A small regulator in a prosthetic knee's damper limits oil flow while the leg swings. This part is its housing, screwed into the damper's base.

- Its hole, measured from the outer face: M10 x 0.5 for 5 mm, its 9.5 mm tap drill run to 6.5 mm, then 9 mm bore to a flat floor at 18 mm.
- Oil enters through the floor's centre. It leaves by a 2.7 mm side hole, centred 13 mm deep.
- The side hole runs on across the bore. From its far side comes the oil of the damper's cycling mode, which must get past this part to the same outlet.
- A sliding cap, 4.96 mm across and 5.4 mm long, rests on the floor. Rising flow pushes it outward, and it must gradually shut the outlet.
- Behind it come a spring and an M6 x 0.5 adjuster, sealed in a 5 mm bore.
- Oil pressure can reach 385 bar; none may leak outside.
- The turned position at which the thread tightens is not known.
- 400 a year.

The cap decides the inside: a reamed 5 mm bore right through, tapped M6 x 0.5 at the outer end for the adjuster. The sleeve's 2 mm port begins exactly where the resting cap ends, 5.4 mm from the floor. It is fully open at rest and shut after 2 mm of travel.

Since nobody knows where the port will point once the thread is tight, a waist 4.4 mm wide runs round the sleeve there. It collects the oil and leads it to the side hole, lets the cycling oil pass round the sleeve, and still leaves a wall of 1.2 mm. The O-ring's groove starts 6.7 mm deep, just past the tap drill's end. An O-ring between waist and thread keeps the oil in.

At 385 bar the sleeve is pushed outward with 38.5 × 64 mm² = 2.5 kN. Its 3.2 mm of full thread bears that at about 50 MPa in shear.

It is turned from 303 stainless, 18 mm long to reach the floor. A slot 1.5 mm wide across the outer end takes the driver.

The model, in FreeCAD:

```python
"""Swing sleeve. Screwed down onto the floor of its bore. Origin at its slotted outer end."""

from math import radians, tan
import FreeCAD as App
import Part
from FreeCAD import Vector

PLAY = 0.04  # running fit, off the shaft
EDGE = 0.4
BLOCK_BACK = -26
PLUG_BORE = 5
PLUG_THREAD = 6
PLUG_PITCH = 0.5
PLUG_THREAD_L = 4.2
SWING_OD, SWING_THREAD, SWING_FLOOR, SWING_SLOT = 9, 10, -8, (1.5, 1)
SWING_CAP_L = 5.4
SWING_PORT = 2
PORT_TAPPED = 5
PORT_DRILLED = 6.3
RING_SLEEVE, SLEEVE_RING_Z, SWING_WAIST = (7.2, 1), -7.4, (-14.6, 4.4)  # the waist's start and width
SQUEEZE = 0.2
GROOVE_WIDTH = 1.4
SWING_L = SWING_FLOOR - BLOCK_BACK
SWING_PORT_Z = SWING_CAP_L + SWING_PORT / 2 - SWING_L
ORIGIN = Vector(0, 0, 0)
X = Vector(1, 0, 0)
Z = Vector(0, 0, 1)


def half_section(*corners):
    """The half section (radius, z) of a turned piece."""
    points = [Vector(r, 0, z) for r, z in corners]
    return Part.Face(Part.makePolygon(points + points[:1]))


def ring(outside, inside, start, end):
    """The half section of a tube or disc."""
    r, bore = outside / 2, inside / 2
    return half_section((bore, start), (r, start), (r, end), (bore, end))


def groove(part, root, start, width):
    """Cuts an outside groove down to the root diameter."""
    return part.cut(ring(root + 12, root, start, start + width).revolve(ORIGIN, Z, 360))


def ring_groove(part, o_ring, bore, z, squeeze=SQUEEZE):
    """Cuts the groove for an O-ring that seals in a bore."""
    cord = o_ring[1]
    return groove(part, bore - 2 * cord * (1 - squeeze), z - GROOVE_WIDTH * cord / 2, GROOVE_WIDTH * cord)


def hole(part, at, along, *steps, point=True):
    """Cuts a stepped hole from a point; steps are (diameter, depth). Each step ends in a 118 degree drill point, or flat."""
    corners = [(0, 0)]
    for (d, depth), (following, _) in zip(steps, [*steps[1:], (0, 0)]):
        corners += [(d / 2, corners[-1][1]), (d / 2, depth)]
        drop = (d - following) / 2 / tan(radians(59)) if point else 0
        corners.append((following / 2, depth + drop))
    tool = half_section(*dict.fromkeys(corners)).revolve(ORIGIN, Z, 360)
    tool.Placement = App.Placement(at, App.Rotation(Z, along))
    return part.cut(tool)


def plug_port(part, at, along, depth):
    """An M6 x 0.5 port that leads into a reamed bore for an O-ring."""
    part = hole(part, at, along, (PLUG_THREAD - PLUG_PITCH, PORT_DRILLED), (PLUG_BORE, depth))
    return hole(part, at, along, (PLUG_THREAD, PORT_TAPPED), point=False)


def plug_corners(thread_length, land, thread=PLUG_THREAD):
    """Half section of a fine-threaded plug from its outer end (z = 0) to the start of its land."""
    r = thread / 2
    return [(0, 0), (r - 0.5, 0), (r, -0.5), (r, r - land - thread_length), (land, -thread_length)]


land, (slot, slot_depth) = (SWING_OD - PLAY) / 2, SWING_SLOT
sleeve = half_section(
    *plug_corners(PLUG_THREAD_L, land, SWING_THREAD), (land, EDGE - SWING_L), (land - EDGE, -SWING_L), (0, -SWING_L)
).revolve(ORIGIN, Z, 360)
sleeve = groove(sleeve, SWING_OD - 1.6, *SWING_WAIST)
sleeve = ring_groove(sleeve, RING_SLEEVE, SWING_OD, SLEEVE_RING_Z)
sleeve = plug_port(sleeve, ORIGIN, Vector(0, 0, -1), SWING_L + 1)
sleeve = hole(sleeve, Vector(0, 0, SWING_PORT_Z), X, (SWING_PORT, SWING_OD), point=False)
sleeve = sleeve.cut(
    Part.makeBox(2 * SWING_THREAD, slot, 2 * slot_depth, Vector(-SWING_THREAD, -slot / 2, -slot_depth))
)

result = sleeve
Part.show(result)
```
